Wanted: a float under a lift-off hatch near the stern of an underwater vehicle, to carry the weight of the drives behind it. It should lift at least 8 kg in sea water and come away with the hatch. X is the station along the hull, heights are from its axis.

- Hatch: inner radius 245 up to X 4200, falling to about 240 at X 4475.
- Two rails, inner faces 152 to each side of the middle, at heights 115 to 135.
- A frame ends at X 4167; a bulkhead begins at X 4480. With heat and cold the hatch moves up to 2.4 against the first and 3.4 against the second. Screw heads stand 8 out from the bulkhead, to X 4472: two at height 48, 116 to each side of the middle, and two at height 116, 48 to each side.
- A round housing of radius 145 reaches back to X 4230, with screw heads 6 high on its end.
- Cable plugs reach up to height 39.
- Depth 300 m. Ten a year.

I fill the room that the neighbours leave with cast syntactic foam of 0.35 kg/l. The block is 296 wide, so it drops between the rails with 4 to spare on each side. It runs from X 4172 to 4467, which leaves 5 to the frame and to the screw heads on the bulkhead for the hatch's movement. An end 5 off the bulkhead's face, at X 4475, would run up to 3 into those heads. Its foot is at height 45, over the plugs.

The front is stepped. Up to height 148 it begins only at X 4246, behind the housing's end and its screw heads; above that it reaches forward over the housing with 3 to spare. In all it holds about 12.7 l and lifts about 8.6 kg.

The deep part is nearly 200 thick, and resin that thick heats up as it cures. A cored hole, Ø70 at the foot, stands in its middle and leaves 79 of foam before it and 72 behind it. The hatch shuts this hole on top, which without a vent traps about 0.65 l of air, whose lift is lost as the vehicle dives: I ask the hatch's designer for a vent of Ø8 over it, at X 4360. All sides have 1.5° of draft, so that the mould lifts off the top and the core leaves by the foot.

CAD program (CadQuery, mm):

```python
"""Aft block."""

import math
import cadquery as cq

HULL_R = 250
SKIN = 5
BOND = 0.1
STERN = [(4200, HULL_R), (4800, HULL_R), (4960, 197), (5380, 50)]  # control points of the taper: X, radius
HATCH_FOAM_W = 296
FOAM_DRAFT = 1.5
AFT_FOAM = (4172, 4467, 45)  # X from, X to, Z of the foot; it ends 5 ahead of the screw heads on the bulkhead
AFT_FOAM_CORE = (4360, 70)
TUBE_D = 290
TUBE_L = 860
TUBE_X = {"payload": 1150, "battery": 2310, "control": 3350}
CAP_FLANGE = 20


def stern_point(t, inset=0):
    """X and radius of the taper at t from 0 to 1, inset from its outside."""
    weights = (1 - t) ** 3, 3 * t * (1 - t) ** 2, 3 * t * t * (1 - t), t**3
    rates = -((1 - t) ** 2), (1 - t) * (1 - 3 * t), t * (2 - 3 * t), t * t
    x, r, dx, dr = (sum(w * point[i] for w, point in zip(ws, STERN)) for ws in (weights, rates) for i in (0, 1))
    slope = math.atan2(dr, dx)
    return x + inset * math.sin(slope), r - inset * math.cos(slope)


def stern_shell(outer, inner, x0):
    """The upper half of the space around the stern, from an inset of its taper out to a radius, from x0 aft."""
    points = [stern_point(k / 20, inner) for k in range(22)]
    return (
        cq.Workplane("XY")
        .moveTo(x0, HULL_R - inner)
        .lineTo(*points[0])
        .spline(points[1:], parameters=[k / 21 for k in range(22)], includeCurrent=True)
        .lineTo(points[-1][0], outer)
        .lineTo(x0, outer)
        .close()
        .revolve(180, (0, 0, 0), (1, 0, 0))
    )


def drafted_block(x, length, width, foot, top, corner):
    """A rounded block with draft all round, from the foot upward."""
    return (
        cq.Workplane("XY", origin=(x, 0, foot))
        .sketch()
        .rect(length, width)
        .vertices()
        .fillet(corner)
        .finalize()
        .extrude(top - foot, taper=FOAM_DRAFT)
    )


def hatch_block_blank(x0, x1, foot):
    """Foam under a hatch, which comes off with it; its x is the station. It is cast foot down, with draft all round."""
    blank = drafted_block((x0 + x1) / 2, x1 - x0, HATCH_FOAM_W, foot, HULL_R, 12)
    return blank.cut(stern_shell(HULL_R + 80, SKIN + BOND, x0 - 5))


def aft_block_hollows():
    """For the control housing's end, and a core that lets the thick part cure evenly."""
    (x0, x1, foot), (core_x, core_d) = AFT_FOAM, AFT_FOAM_CORE
    length = 2 * (TUBE_X["control"] + TUBE_L + CAP_FLANGE + 16 - x0)
    housing = drafted_block(x0, length, 2 * HATCH_FOAM_W, foot, TUBE_D / 2 + 3, 10)
    core = (
        cq.Workplane("XY", origin=(core_x, 0, foot))
        .circle(core_d / 2)
        .extrude(HULL_R - foot, taper=FOAM_DRAFT)
    )
    return housing, core


housing, core = aft_block_hollows()

result = hatch_block_blank(*AFT_FOAM).cut(housing).cut(core)
```
